The reversing gear of a sprinkler stands on this piece, which hangs under a ledge in the riser. Heights are from the ledge, angles about the riser's axis. The bore is 40.2 mm, and 38.9 mm above the ledge, with keys 4 mm wide at 60, 120, 240 and 300°, which reach in as far as the ledge and 2.5 mm down, and windows 6 mm wide at 0 and 180°, 9.8 to 13.2 mm down. A gearbox ring pushes up 16 mm down with 50 N; its two lugs, 7.1 mm wide and 2.5 mm high, key it to this piece at 0 and 180°. A 3 mm spindle at (0, 12) takes 53 N sideways 11.9 mm up; its clutch ends 5.3 mm down. A rocker on the spindle, underside 5.4 mm up, swings 9° each way and has a 2.6 mm stop peg, 12.2 mm from the spindle and at (-10.3, 5.5) in mid swing, reaching 2 mm down. A 15.4 mm shift plate, from 1 mm down, turns 27° each way round the drive shaft's tail, a 12 mm tube. Its strip springs, 4.8 mm wide, pivot 16.5 mm out at 0 and 180°. Its dog, underside 6.4 mm up at 270°, needs support except at the swing's ends. 200,000 a year.

The spindle's load decides the shape. It acts above the rocker, so the bearing must be long: a boss from 5 mm below the ledge to 5.3 mm above it, bored 3.1 mm. Its upper end then bears 53 × (10.3 + 6.6) / 10.3 = 87 N, at a very low speed.

The piece is moulded in acetal, which bears steel wet and can flex. A 2 mm web joins the boss to an outer ring that stands on the gearbox and passes its 50 N to the ledge. Notches fit the four keys. Two hooks, 5 mm wide and 10 mm long, snap into the windows; they bend about 0.7 mm going in, a strain near 1.6 %. The gaps round them, 7.4 mm wide, also take the gearbox's lugs.

On top, a 1 mm recess, 0.25 mm clear all round, keeps the shift plate in place until the drive shaft's tail comes in and centres it. Two posts have round seats in which the strip springs can pivot. An arc-shaped slot, 2.8 mm wide, stops the peg. An anvil 9 mm wide stands 0.2 mm under the dog in mid swing and ends short of its two rest positions, so there the dog can bend down.

The part in OpenSCAD (millimetres):

```openscad
/* Deck. Its long boss bears the drive spindle, and a recess keeps the shift plate until the drive shaft's tail comes in.

The anvil at its front bears the dog while it shifts the rocker; at either end of its swing the dog can duck. */

$fn = 96;
eps = 0.01;

DRAFT = 0.009; // half a degree, as a slope
PLAY = 0.1; // running clearance a side
GEAR_PLAY = 0.05; // the same in the gears' bearings
CROWN_Z = 133.6;
SEAL_T = 1;
WASHER_T = 1.5;
ARC_HUB_H = 3.8;
WEB_T = 1.5;
REVERSER_H = 18.4;
DECK_H = 16;
CASE_H = 27;
WEB_Z = CROWN_Z - SEAL_T - WASHER_T - ARC_HUB_H;
DECK_Z = WEB_Z - WEB_T - REVERSER_H;
CASE_Z = DECK_Z - DECK_H - CASE_H;
DECK_SEAT_R = 20.1;
LEDGE_R = 19.45;
KEYS = [60, 120, 240, 300];
KEY_W = 4;
LAND = 3;
HOOK_W = 5;
HOOK_GAP = 7.4;
BARB = 0.9;
BARB_H = 3;
DECK_HOOK_Z = -13;
MODULE = 0.5;
PINION = 12;
RING = 65;
STAGES = 5;
LAYER = 3.6;
OUTPUT_Z = STAGES * LAYER + 0.1;
PINION_SPACING = 6.2; // between two of the shifted pinions
RING_R = MODULE * (RING - PINION) / 2; // where a pinion meshes with a ring
CLUTCH_Z = CASE_Z + OUTPUT_Z;
CLUTCH_H = 15.1;
CLUTCH_COLLAR_H = 4.5;
SPINDLE_D = 3;
PIVOT = [0, 12];
IDLER_R = 12.15;
MESH_R = RING_R + GEAR_PLAY;
ROCK = 9;
ARM_Z = 5.4;
ARM_T = 2;
PEG_D = 2.6;
SHIFT_R = 7.7;
SHIFT_SINK = 1;
ANVIL_R = 15;
ANVIL_ARC = 17.5;
DOG_Z = ARM_Z + ARM_T;
DOG_T = 1;
POST_R = 16.5;
NOTCH_D = 1;
TAIL_R = 6.2;

function polar(radius, angle) = radius * [cos(angle), sin(angle)];

function bearing(way) = atan2(way.y, way.x);

// The place that lies at a distance from a point and at a radius from the main axis.
function beside(point, distance, radius, side) =
    let (apart = acos((pow(radius, 2) + point * point - pow(distance, 2)) / (2 * radius * norm(point))))
    polar(radius, bearing(point) + side * apart);

IDLER_AT = beside(PIVOT, PINION_SPACING, IDLER_R, 1);

// A half section in (radius, height), revolved about the main axis.
module turned(points) {
    rotate_extrude() polygon(points);
}

// Two snap arms that hang from the height root; their barbs lead in upward and catch downward.
module hooks(radius, root, catch) {
    swell = abs(root - catch) * DRAFT;
    barb = [[radius + BARB, catch], [radius + BARB, catch + 0.6], [radius + swell, catch + BARB_H]];
    arm = [[radius, root], [radius - eps, root + eps], [radius - 1.4, root + eps],
           [radius - 1.4, root], [radius - 1.2, catch]];
    intersection() {
        turned(concat(barb, arm));
        cube([50, HOOK_W, 50], center = true);
    }
}

// The radius of the drive shaft's tail, at a height above the deck.
function tail_at(z) = TAIL_R - (WEB_Z - DECK_Z - z) * DRAFT;

outer = DECK_SEAT_R - PLAY;
anvil = DOG_Z - DOG_T - 0.2;
peg = beside(IDLER_AT, PINION_SPACING, MESH_R, 1) - PIVOT;
swing = ROCK - PLAY / norm(peg) * 180 / PI;
bore = tail_at(-2) + PLAY;
half = polar(ANVIL_R, ANVIL_ARC).y;
foot = CLUTCH_Z + CLUTCH_H + CLUTCH_COLLAR_H + 0.3 - DECK_Z;

// The anvil
module anvil_block() {
    intersection() {
        rotate([90, 0, 0])
            linear_extrude(20)
                polygon([[-half - 0.1, -eps], [half + 0.1, -eps], [half, anvil - 0.9], [half - 1.6, anvil],
                         [1.6 - half, anvil], [-half, anvil - 0.9]]);
        turned([[ANVIL_R, -eps], [ANVIL_R + 1.7, -eps], [ANVIL_R + 1.6, anvil + eps], [ANVIL_R + 0.1, anvil + eps]]);
    }
}

// The deck and its skirt, with gaps in which the two hooks can bend and which take the gearbox's lugs
module deck() {
    difference() {
        turned([[bore, -SHIFT_SINK], [SHIFT_R + 0.25, -SHIFT_SINK], [SHIFT_R + 0.25, 0], [outer, 0], [outer, -LAND],
                [outer - 0.1, -LAND], [outer - 0.25, -DECK_H], [18.3, -DECK_H], [18.1, -2], [9.3, -2], [8, -4],
                [bore, -4]]);
        hook_gaps();
    }
    hooks(outer, -LAND, DECK_HOOK_Z);
}

module hook_gaps() {
    depth = DECK_H - LAND;
    mouth = [5, HOOK_GAP];
    top = mouth - 2 * depth * DRAFT * [1, 1];
    for (x = [19.5, -19.5])
        translate([x, 0, -LAND])
            mirror([0, 0, 1])
                linear_extrude(depth + eps, scale = [mouth.x / top.x, mouth.y / top.y])
                    square(top, center = true);
}

// The long boss and its bore
module boss() {
    top = ARM_Z - PLAY;
    translate(PIVOT)
        turned([[0, foot], [6.4 / 2 + foot * DRAFT, foot], [6.4 / 2, 0], [6.4 / 2 - top * DRAFT, top], [0, top]]);
}

module boss_bore() {
    translate([PIVOT.x, PIVOT.y, foot - eps])
        cylinder(r = SPINDLE_D / 2 + GEAR_PLAY, h = ARM_Z - foot + eps);
}

// Two notched posts
module post() {
    translate([0, 0, -eps])
        linear_extrude(ARM_Z - 0.3 + eps)
            difference() {
                polygon([[POST_R, -1.5], [POST_R + 2.5, -2], [POST_R + 2.5, 2], [POST_R, 1.5]]);
                translate([POST_R, 0]) circle(d = NOTCH_D);
            }
}

// The curved slot in which the peg swings about the pivot
module slot() {
    middle = bearing(peg) + ROCK;
    near = norm(peg) - PEG_D / 2 - PLAY;
    far = norm(peg) + PEG_D / 2 + PLAY;
    steps = 8;
    translate([PIVOT.x, PIVOT.y, -4])
        rotate(middle)
            linear_extrude(4 + eps) {
                polygon(concat(
                    [for (i = [0:steps]) polar(far, swing * (2 * i / steps - 1))],
                    [for (i = [0:steps]) polar(near, swing * (1 - 2 * i / steps))]
                ));
                for (angle = [-swing, swing])
                    rotate(angle) translate([norm(peg), 0]) circle(d = far - near);
            }
}

// Notches for the keys under the riser's ledge
module notches() {
    for (angle = KEYS)
        rotate(angle)
            translate([LEDGE_R + 0.55, 0, -LAND])
                linear_extrude(LAND + eps)
                    square([1.1 + 2 * PLAY, KEY_W + 2 * PLAY], center = true);
}

difference() {
    union() {
        anvil_block();
        deck();
        boss();
        for (angle = [0, 180]) rotate(angle) post();
    }
    boss_bore();
    slot();
    notches();
}
```
